On the far side of a robot's shoulder, this lever turns a reducer's motion into the pull of a rod. Distances run from the shoulder axis and the arm's middle plane. The reducer's case bolts on at 180 mm with sixteen M12 on a 305 circle; its pilot is 284 mm and its 270 mm body reaches in to 84, in grease. A 10 mm dowel, pressed 15 mm into the lever on the same circle and in line with the rod's pin, clocks the case. The rod's pin lies at radius 420, with a 55 mm shank between a collar at 49 and a nut at 130. The rod pulls in the plane at 6, with up to 66 kN at 19° to the lever. Travel is from 60° to 200° above the forward horizontal. Half a degree beyond, the lever must meet 80 mm buffers at radius 214, 24° either side of straight down and 104 from the plane, with 76 kN. We build 500 a year.

A deep grease-tight cup, an arm and two stop lugs belong in one piece. At 500 a year that is a cored sand casting, in ductile iron for the blows on the lugs.

The cup is 276 mm inside and leaves 3 mm round the reducer's body. Its face, pilot bore and pin bore are machined. A tapped hole in its floor takes a grease nipple.

The web lies between 66 and 122 mm from the middle plane, so the rod pulls 88 mm beside its middle. That offset governs: 62 kN along the lever makes 5.5 kN·m at a neck about 104 mm wide. At 56 mm thick it sees roughly 105 MPa from this and some 30 from the pull itself, which leaves room for fatigue at the lower everyday loads.

Round the pin, bosses fill the 81 mm between collar and nut. The lugs stand out from the hub at the two angles where the buffers wait. Two M12 threads in the web hold it in a fixture until the reducer is on.

The part in FreeCAD (millimetres):

```python
"""Crank. The shoulder axis is Z, and X runs along the lever to the rod's pin. Z = 0 is the arm's middle plane and +Z points to the near side,
so the distances from that plane are negative here."""

import math
import FreeCAD as App
import Part
from FreeCAD import Vector

CRANK = 420                     # from the shoulder axis to the rod's pin
FOREARM_LIMITS = (-120, 20)     # the lever's travel above the forward horizontal, less 180 degrees
CRANK_OVERRUN = 0.5
DRAFT = 1.5
STOCK = 3                       # machining stock on castings
PITCH = {12: 1.75}
TAP_DRILL = {12: 10.2}
GREASE_PITCH = 1
Z_AXIS = Vector(0, 0, 1)


def polar(radius, angle, centre=(0, 0)):
    return centre[0] + radius * math.cos(math.radians(angle)), centre[1] + radius * math.sin(math.radians(angle))


def bolt_circle(count, diameter, start=0):
    return [polar(diameter / 2, start + k * 360 / count) for k in range(count)]


def level(z, at=(0, 0), looks=1):
    """The placement at height z that looks up (1) or down (-1)."""
    return App.Placement(Vector(at[0], at[1], z), App.Rotation(Vector(1, 0, 0), 0 if looks > 0 else 180))


def belt(circles, z, inset=0):
    """The wire at height z of a belt that runs anticlockwise round circles (x, y, r); a negative r makes a hollow."""
    def touch(centre, r, heading):
        return centre + Vector(math.sin(heading), -math.cos(heading), 0) * r

    circles = [(Vector(x, y, z), r - inset) for x, y, r in circles]
    spans = []
    for (a, ra), (b, rb) in zip(circles, circles[1:] + circles[:1]):
        heading = math.atan2(b.y - a.y, b.x - a.x) + math.asin((ra - rb) / (b - a).Length)
        spans.append((heading, a, ra, b, rb))
    edges = []
    for (heading, a, ra, b, rb), following in zip(spans, spans[1:] + spans[:1]):
        turn = (following[0] - heading) % (2 * math.pi)
        if rb < 0:
            turn -= 2 * math.pi
        start, end = touch(a, ra, heading), touch(b, rb, heading)
        edges.append(Part.LineSegment(start, end).toShape())
        edges.append(Part.Arc(end, touch(b, rb, heading + turn / 2), touch(b, rb, following[0])).toShape())
    return Part.Wire(edges)


def rounded(corners):
    """The belt's circles for anticlockwise corners (x, y, radius)."""
    circles = []
    for before, (x, y, r), after in zip(corners[-1:] + corners[:-1], corners, corners[1:] + corners[:1]):
        corner = Vector(x, y, 0)
        back = (Vector(before[0], before[1], 0) - corner).normalize()
        on = (Vector(after[0], after[1], 0) - corner).normalize()
        centre = corner + (back + on) * (r / on.cross(back).Length)
        circles.append((centre.x, centre.y, math.copysign(r, on.cross(back).z)))
    return circles


def slab(circles, z0, z1, parting, edge=0):
    """A cast slab from z0 to z1, round one circle or inside a belt: full size at the parting, drafted away from it, its far edges rounded."""
    ends = [z for z in (z0, z1) if z != parting]
    halves = []
    for z in ends:
        height = abs(z - parting)
        inset = height * math.tan(math.radians(DRAFT))
        if len(circles) == 1:
            x, y, r = circles[0]
            low, high = (r, r - inset) if z > parting else (r - inset, r)
            halves.append(Part.makeCone(low, high, height, Vector(x, y, min(z, parting))))
        else:
            halves.append(Part.makeLoft([belt(circles, parting), belt(circles, z, inset)], True, True))
    part = halves[0]
    if len(halves) > 1:
        part = part.fuse(halves[1]).removeSplitter()
    if edge:
        part = part.makeFillet(edge, [e for e in part.Edges if any(abs(e.CenterOfMass.z - z) < 0.001 for z in ends)])
    return part


def turned(profile, at):
    """The solid of a profile [(r, z), ...] about the Z axis of the placement."""
    points = [Vector(r, 0, z) for r, z in profile]
    face = Part.Face(Part.makePolygon(points + points[:1]))
    return face.revolve(Vector(0, 0, 0), Z_AXIS, 360).transformed(at.toMatrix())


def facing(at, d, stock=STOCK):
    """A round machined face in the plane `at`."""
    return [Part.makeCylinder(d / 2, stock + 1).transformed(at.toMatrix())]


def seat(at, d, depth, lead=1, taper=45):
    """An H7 bore whose mouth lies in the plane `at`, with a lead-in of that length and angle."""
    r = d / 2
    mouth = [(r, -lead), (r + (lead + 0.2) * math.tan(math.radians(taper)), 0.2)]
    return [turned([(0, -depth), (r, -depth), *mouth, (0, 0.2)], at)]


def holes(at, spots, d, depth, tap=None, point=0.18):
    """Like holes in the plane `at`: drilled to d, then tapped (diameter, depth) or reamed.
    The length of the drill's point is a share of d: 0.18 at 140 degrees."""
    r = d / 2
    wide, deep = tap or (d, depth)
    steps = [(r, -depth), (r, -deep), (wide / 2, -deep)] if deep < depth else [(wide / 2, -depth)]
    profile = [(0, -depth - point * d), *steps, (wide / 2, 1), (0, 1)]
    return [turned(profile, at * App.Placement(Vector(x, y, 0), App.Rotation())) for x, y in spots]


def tapped(at, spots, size, depth, through=False, fine=None):
    drill, pitch = (round(size - fine, 1), fine) if fine else (TAP_DRILL[size], PITCH[size])
    return holes(at, spots, drill, depth if through else depth + 3 * pitch, tap=(size, depth))


def dowel_hole(at, spot, depth):
    """Blind, H7, for a dowel of 10 that stands `depth` in it."""
    return holes(at, [spot], 10, depth + 2)


HUB_FACE = 180
HUB_BACK = 65
CASE_PILOT = 284
CASE_BOLTS = bolt_circle(16, 305, 11.25)
CASE_DOWEL = polar(152.5, 0)
BUFFER_D = 80
BUFFER_Y, BUFFER_RADIUS, BUFFER_ANGLE = 104, 214, 24        # middle of its face: from the middle plane, from the shoulder, and from the plumb line
EYE_GAP = 13
EYE_WIDTH = 60
CRANK_LUG = EYE_WIDTH / 2 + EYE_GAP
DRIVE_Y = 6     # the rod's middle plane lies so far to the far side of the arm's
HUB_R = 170
HUB_ROOM = 276


def hub_features():
    face = level(-HUB_FACE, looks=-1)
    return [facing(face, 350),                                  # reducer face
            seat(face, CASE_PILOT, 22),                         # reducer pilot
            tapped(face, CASE_BOLTS, 12, 25),                   # case screws
            dowel_hole(face, CASE_DOWEL, 15),                   # case dowel
            tapped(level(-HUB_BACK), [(-60, 0)], 10, 15, through=True, fine=GREASE_PITCH)]      # grease inlet


def stop_lugs(limits, overrun):
    """Outlines of the two lugs that meet the buffers just past the limits of a link's angle, each with the angle it is turned by."""
    corners = [(0, -130, 3), (0, -BUFFER_RADIUS - 28, 5), (28, -BUFFER_RADIUS - 18, 8), (68, -125, 3)]
    return [(rounded(corners), BUFFER_ANGLE + overrun - limits[0]),
            (rounded([(-x, y, r) for x, y, r in corners[::-1]]), -BUFFER_ANGLE - overrun - limits[1])]


def hub_room():
    top = -HUB_BACK - 15
    room = Part.makeCylinder(HUB_ROOM / 2, 140, Vector(0, 0, top - 140))
    return room.makeFillet(6, [e for e in room.Edges if abs(e.CenterOfMass.z - top) < 0.001])


CRANK_PARTING, CRANK_WEB = -78, 56
CRANK_BACK = HUB_BACK + 1 + CRANK_WEB
CRANK_FACE = DRIVE_Y + CRANK_LUG
CRANK_PIN_SEAT, CRANK_EYE = 55, 81        # its pin is pressed right through it
CRANK_FEATURES = [*hub_features(),
                  facing(level(-CRANK_FACE, (CRANK, 0)), 110),                          # pin face
                  seat(level(-CRANK_FACE, (CRANK, 0)), CRANK_PIN_SEAT, CRANK_EYE + 1),  # pin bore
                  facing(level(-CRANK_FACE - CRANK_EYE, (CRANK, 0), -1), 96),           # nut face
                  tapped(level(-HUB_BACK - 1), [(240, 0), (310, 0)], 12, 20)]           # screws of the assembly fixture


def crank_body():
    web = slab([(0, 0, 140), (335, -552, -500), (CRANK, 0, 56), (335, 552, -500)], -CRANK_BACK, -HUB_BACK - 1, CRANK_PARTING, 6)
    hub = slab([(0, 0, HUB_R + 1)], -HUB_FACE - STOCK, -HUB_BACK, CRANK_PARTING, 4)
    part = web.fuse(hub).removeSplitter()
    # the edges where the web runs into the hub, without the hub's seam at y = 0
    joint = [e for e in part.Edges
             if e.CenterOfMass.x > 100
             and all(math.hypot(v.X, v.Y) < HUB_R + 2 for v in e.Vertexes)
             and any(abs(v.Y) > 1 for v in e.Vertexes)]
    part = part.makeFillet(5, joint)
    part = part.fuse(slab([(CRANK, 0, 51)], CRANK_PARTING, -CRANK_FACE + STOCK, CRANK_PARTING, 2))
    part = part.fuse(slab([(CRANK, 0, 44)], -CRANK_FACE - CRANK_EYE - STOCK, CRANK_PARTING, CRANK_PARTING, 2))
    for outline, angle in stop_lugs([180 + a for a in FOREARM_LIMITS], CRANK_OVERRUN):
        lug = slab(outline, 2 - BUFFER_Y - BUFFER_D / 2, -HUB_BACK - 2, CRANK_PARTING)
        part = part.fuse(lug.rotated(Vector(0, 0, 0), Z_AXIS, angle))
    return part.removeSplitter()


def crank_hollows():
    return [hub_room(),
            Part.makeCylinder(CRANK_PIN_SEAT / 2 - STOCK, CRANK_EYE + 50, Vector(CRANK, 0, -CRANK_FACE - CRANK_EYE - 25))]


part = crank_body()
for hollow in crank_hollows():
    part = part.cut(hollow)
for feature in CRANK_FEATURES:
    part = part.cut(feature)

result = part
Part.show(result)
```
